At the front and the rear of a mower deck, a flexible curtain must hold back stones and still let grass pass under. It lies on a steel rim of 844 mm outside radius that spans 46 degrees each side of the middle. Heights count down from the deck's top: the rim has 17 screws, M6, 5.4 degrees apart at 23 mm, and a steel clamping strip covers 8 to 38 mm. The rim reaches down to 70 mm, but to 130 mm from 10 degrees off the middle to one end, where the knives come near. The knives' bolt heads reach down to 129 mm. At the lowest cut the ground is at 135 mm. The curtain meets sun, wet grass, stones and stumps, and wears out. Production takes 400 a year.

The curtain has to bend over growth and come back, so it is rubber sheet. It hangs free below the rim's edge at 70 mm; where the rim reaches down to 130 mm, it can bend only outward. At 4 mm it follows the 844 mm radius by hand, and needs no moulding: it is cut flat, about 1,360 mm long, and curved as it is screwed on.

It starts 8 mm below the deck's top, level with the clamping strip, and ends at 130 mm. That covers the knives and the heads of their bolts by 1 mm, and leaves 5 mm to the ground at the lowest cut.

Seventeen 6.6 mm holes follow the rim's screws, about 80 mm apart. They lie 15 mm from the upper edge, in the middle of the 30 mm strip, which spreads the clamping so that the rubber doesn't tear at the holes. The shape is the same from either end, so one part fits front and rear, and a dealer can replace it with hand tools.

The model, in CadQuery:

```python
"""Skirt."""

from math import asin, degrees
import cadquery as cq

STOUT = 4
CLEAR = {3: 3.4, 4: 4.5, 5: 5.5, 6: 6.6, 8: 9, 10: 11, 12: 13, 16: 17, 20: 21}  # clearance holes
DECK_DEPTH = 125
SKIRT_DEPTH = DECK_DEPTH + 5  # skirts and sides reach below the knives and their bolts
DECK_HALF_W = 611
DECK_R = 844
SKIRT_T = 4
SKIRT_DROP = 8
SKIRT_SCREW_Z = -23
SKIRT_SCREWS = 17
SKIRT_STEP = 5.4
RIM_ANGLE = degrees(asin((DECK_HALF_W - STOUT) / DECK_R))

SKIRT_ANGLES = [(k - (SKIRT_SCREWS - 1) / 2) * SKIRT_STEP for k in range(SKIRT_SCREWS)]


def rolled_strip(radius, t, z, end=RIM_ANGLE):
    """A strip that follows the deck's round end, with the row of skirt screws."""
    top, foot = z
    strip = (
        cq.Workplane("XZ")
        .moveTo(radius + t / 2, (top + foot) / 2)
        .rect(t, top - foot)
        .revolve(2 * end, (0, 0), (0, 1))
        .rotate((0, 0, 0), (0, 0, 1), -end)
    )
    screw = (
        cq.Workplane("YZ", origin=(radius - 2 * t, 0, SKIRT_SCREW_Z))
        .circle(CLEAR[6] / 2)
        .extrude(4 * t)
    )
    for a in SKIRT_ANGLES:
        strip = strip.cut(screw.rotate((0, 0, 0), (0, 0, 1), a))
    return strip


result = rolled_strip(DECK_R, SKIRT_T, (-SKIRT_DROP, -SKIRT_DEPTH))
```
